A servo turns a robot's shoulder or neck through a 2:1 gear pair, and this is the driving wheel. The driven gear has 48 teeth of module 1.25, a 20° pressure angle and an 8 mm face, on centres 45 mm apart. The part seats on the servo's flat horn: an 8 mm pilot, four M3 threads and two 3 mm pin holes, all on a 16 mm circle, the pins midway between screws. The servo gives 5 N m rated and 10.5 N m at its limit, in both directions, and holds a raised arm for long spells. Each robot has three, so 90 are needed a year.

Half of 48 teeth gives 24, with a 30 mm pitch circle and a 32.5 mm tip. At 10.5 N m the tooth force is 10.5/0.015 = 700 N. Over an 8 mm face with a form factor of 0.34, the root sees 700/(8 × 1.25 × 0.34) = 206 MPa, reversing.

That rules out plastic and soft metals, so I use C45 and harden the teeth by induction. The blank is turned, drilled and then hobbed. It is a plain disc, 8 mm wide like its mate, so the hob runs straight through.

The bore fits the horn's 8 mm pilot. Four 3.4 mm holes take the screws, which only clamp. Two 3 mm spring pins carry the torque, 10.5/0.016 = 656 N each, so a loose screw can't let the arm slip. Between the screw holes and the tooth roots 3.7 mm of steel remains.

CAD program (CadQuery, mm):

```python
"""Pinion."""

import math
import cadquery as cq

HORN_PCD = 16
HORN_PILOT = 8
DOWEL = 3
MODULE = 1.25
PINION_TEETH = 24
GEAR_FACE = (-9, -1)
CLEAR = {2: 2.4, 2.5: 2.9, 3: 3.4, 4: 4.5, 5: 5.5, 6: 6.6, 8: 9}


def four(circle):
    """Four holes on a bolt circle, between the axes."""
    a = circle / math.sqrt(8)
    return [(-a, -a), (a, -a), (-a, a), (a, a)]


def teeth(module, count):
    """A 20 degree involute gear with a tooth on +x and a backlash of 0.05 module."""
    pitch = module * count / 2
    base, root, tip = pitch * math.cos(math.radians(20)), pitch - 1.25 * module, pitch + module

    def involute(r):
        return math.sqrt(max((r / base) ** 2 - 1, 0)) - math.acos(min(base / r, 1))

    def flank(r, side, k):
        turn = 2 * math.pi * k / count + side * ((math.pi / 2 - 0.05) / count + involute(pitch) - involute(r))
        return r * math.cos(turn), r * math.sin(turn)

    outline, radii = cq.Workplane("XY"), [root + (tip - root) * k / 5 for k in range(6)]
    for k in range(count):
        outline = (
            outline.spline([flank(r, -1, k) for r in radii])
            .lineTo(*flank(tip, 1, k))
            .spline([flank(r, 1, k) for r in radii[::-1]])
            .lineTo(*flank(root, -1, k + 1))
        )
    return outline.close()


def two(circle):
    """Two pins on a bolt circle, between its four screws."""
    return [(-circle / 2, 0), (circle / 2, 0)]


def make_pinion():
    wide = GEAR_FACE[1] - GEAR_FACE[0]
    return (
        teeth(MODULE, PINION_TEETH)
        .extrude(wide)
        .faces(">Z").workplane(origin=(0, 0, 0))
        .hole(HORN_PILOT)
        .faces("<Z").edges("%CIRCLE").chamfer(0.3)
        .faces(">Z").workplane(origin=(0, 0, 0))
        .pushPoints(four(HORN_PCD)).hole(CLEAR[3])
        .faces(">Z").workplane(origin=(0, 0, 0))
        .pushPoints(two(HORN_PCD)).hole(DOWEL)
    )


result = make_pinion()
```
